- A transformer's core is earthed to its case by one copper strap. This part gives the strap a bolted seat on the side wall.
- Datum: the wall's inner face, and height above ground, in mm.
- Wall: 2 mm mild steel, upright.
- Strap: tinned copper, 20 wide and 0.5 thick, lying level with its underside at 562. Its hole is 20 from the wall, and its end 10 from the wall.
- Bolt: M6 x 12 from above, with a 1.5 mm spring washer, 14 across. Nobody can hold a nut beneath.
- The joint must conduct for the transformer's life. It is buried in resin after assembly and can't be retightened.
- The load is the bolt's tightening only.
- Quantity: 300 a year.

With no access from below, the thread has to be in the part itself. The 2 mm wall is too thin for that and stands the wrong way, so I weld on a small block of S235, 32 x 25 x 6 mm, sawn from flat bar and tapped M6.

Six millimetres gives six turns of thread. The bolt has 12 - 1.5 - 0.5 = 10 mm below the strap, so it fills the whole thread and comes out 4 mm below.

The block is 25 wide under a 20 mm strap, and the hole lies 12 mm from its free end, so the washer presses on strap and steel all round. Between the strap's end and the wall, 10 mm stays free for the weld.

The cleat is powder coated with the case, but its top is masked and its thread plugged. Paint on the top would insulate the strap, and in the thread it would jam the bolt.

The model, in CadQuery:

```python
"""Earth cleat. Tapped M6 for the core's earth strap.
The origin is the middle of its underside: the wall's inner face lies at x = 16, and z = 0 is 556 above ground."""

import cadquery as cq

M6 = 6
CASE_W = 380
SHEET = 2
HALF_W = CASE_W / 2
INNER_X = HALF_W - SHEET
CLEAT_L, CLEAT_W, CLEAT_T, CLEAT_HOLE_X = 32, 25, 6, 168
CLEAT_HOLE_AT = CLEAT_HOLE_X - INNER_X + CLEAT_L / 2

result = (
    cq.Workplane("XY")
    .rect(CLEAT_L, CLEAT_W)
    .moveTo(CLEAT_HOLE_AT, 0)
    .circle(M6 / 2)
    .extrude(CLEAT_T)
)
```
